- Turns the straight movement of a rack into one full turn of two pointers, one at each end of a dial scale.
- Datum: middle of the case, on the axis; distances to front and rear.
- Rack: module 0.5, 20°, 2 mm thick, 1.1 to 3.1 mm to the front. 28.3 mm of travel must give one turn.
- Bearings: 6 mm holes in steel plates, 18.3 to 20.3 mm to the front and 16.3 to 18.3 mm to the rear. End play 0.3 mm at each.
- Pointers: seats 25 mm out at both ends; holes 4.1 mm with two flats 3 mm apart; washer 0.8 and M4 nut 2 mm thick. Both must point alike.
- Covers: 32 mm out, not to be touched.
- Tooth load: a few newtons at most in use; an estimated 75 N when 10 kg are snatched off.
- No lubrication; 30,000 a year.

One turn in 28.3 mm at module 0.5 means 18 teeth: π × 0.5 × 18 = 28.27 mm. Shaft and teeth are one piece of C360 brass, which cuts cleanly and runs dry against steel.

From the middle outwards the diameters only step down. The 7.5 mm body ends in shoulders 0.3 mm short of each plate. It is thinner than the 7.75 mm root circle, so the hob runs out freely. Journals of 5.92 mm turn in the 6 mm holes and end 25 mm out, where they form the pointer seats. The M4 ends reach 29.5 mm, past the nuts and short of the covers.

Flats 2.96 mm apart are milled on both ends in line, so both pointers agree. The teeth are then hobbed, located on those flats. The teeth are 12 mm long. Their strength under the 75 N shock is to be tested.

The model, in FreeCAD:

```python
"""Pinion. The origin is the middle of the case; z runs along the axis to the rear, so the front is negative."""

import FreeCAD as App
import Part
from FreeCAD import Vector
from math import atan2, cos, pi, radians, sin, sqrt

PLAY = 0.3  # end play at each of the pinion's shoulders, and a gap counted in FRAME_Y
M4 = 4
DIAL_Y = 20.3
POINTER_Y = 25
MODULE, TEETH, PRESSURE_ANGLE, BACKLASH = 0.5, 18, 20, 0.04
PITCH_R, TOOTH_PITCH = MODULE * TEETH / 2, pi * MODULE
GEAR_Y = (-8, 4)
SHAFT_D = 7.5
JOURNAL_D = 5.92
SHAFT_END = 29.5
FLATS, FLATS_PLAY = 3, 0.04  # on both M4 ends, in line: they drive the pointers, and make both read alike
BAR_T = 2
SLEEVE_L = 15
FRAME_T = 2
FRAME_Y = BAR_T / 2 + PLAY + SLEEVE_L


def shaft_steps():
    """Diameter, from, to."""
    return [(M4, -SHAFT_END, SHAFT_END), (JOURNAL_D, -POINTER_Y, POINTER_Y), (SHAFT_D, -DIAL_Y + FRAME_T + PLAY, FRAME_Y - PLAY)]


base, tip, root = PITCH_R * cos(radians(PRESSURE_ANGLE)), PITCH_R + MODULE, PITCH_R - 1.25 * MODULE


def roll(r):
    slope = sqrt((r / base) ** 2 - 1)
    return slope - atan2(slope, 1)


def polar(r, angle):
    return Vector(r * cos(angle), r * sin(angle), GEAR_Y[0])


def spline(points):
    curve = Part.BSplineCurve()
    curve.interpolate(points)
    return curve.toShape()


half = (TOOTH_PITCH - 2 * BACKLASH) / 4 / PITCH_R + roll(PITCH_R)
flank = [polar(r, roll(r) - half) for r in (base, (base + PITCH_R) / 2, PITCH_R, (PITCH_R + tip) / 2, tip)]
foot = polar(root - 0.1, -half)
other_flank = [Vector(p.x, -p.y, p.z) for p in reversed(flank)]
other_foot = Vector(foot.x, -foot.y, foot.z)
outline = Part.Wire([
    Part.LineSegment(foot, flank[0]).toShape(),
    spline(flank),
    Part.LineSegment(flank[-1], other_flank[0]).toShape(),
    spline(other_flank),
    Part.LineSegment(other_flank[-1], other_foot).toShape(),
    Part.LineSegment(other_foot, foot).toShape(),
])
tooth = Part.Face(outline).extrude(Vector(0, 0, GEAR_Y[1] - GEAR_Y[0]))

steps = [Part.makeCylinder(d / 2, end - start, Vector(0, 0, start)) for d, start, end in shaft_steps()]
pinion = steps[0].multiFuse(steps[1:]).removeSplitter()
end_edges = [e for e in pinion.Edges if abs(abs(e.CenterOfMass.z) - SHAFT_END) < 1e-4]
pinion = pinion.makeChamfer(0.4, end_edges)

across = FLATS - FLATS_PLAY
for z in (POINTER_Y, -SHAFT_END):
    for x in (across / 2, -across / 2 - M4):
        pinion = pinion.cut(Part.makeBox(M4, M4, SHAFT_END - POINTER_Y, Vector(x, -M4 / 2, z)))

gear = Part.makeCylinder(root, GEAR_Y[1] - GEAR_Y[0], Vector(0, 0, GEAR_Y[0]))
gear = gear.multiFuse([tooth.rotated(Vector(0, 0, 0), Vector(0, 0, 1), i * 360 / TEETH) for i in range(TEETH)])

result = pinion.fuse(gear).removeSplitter()
Part.show(result)
```
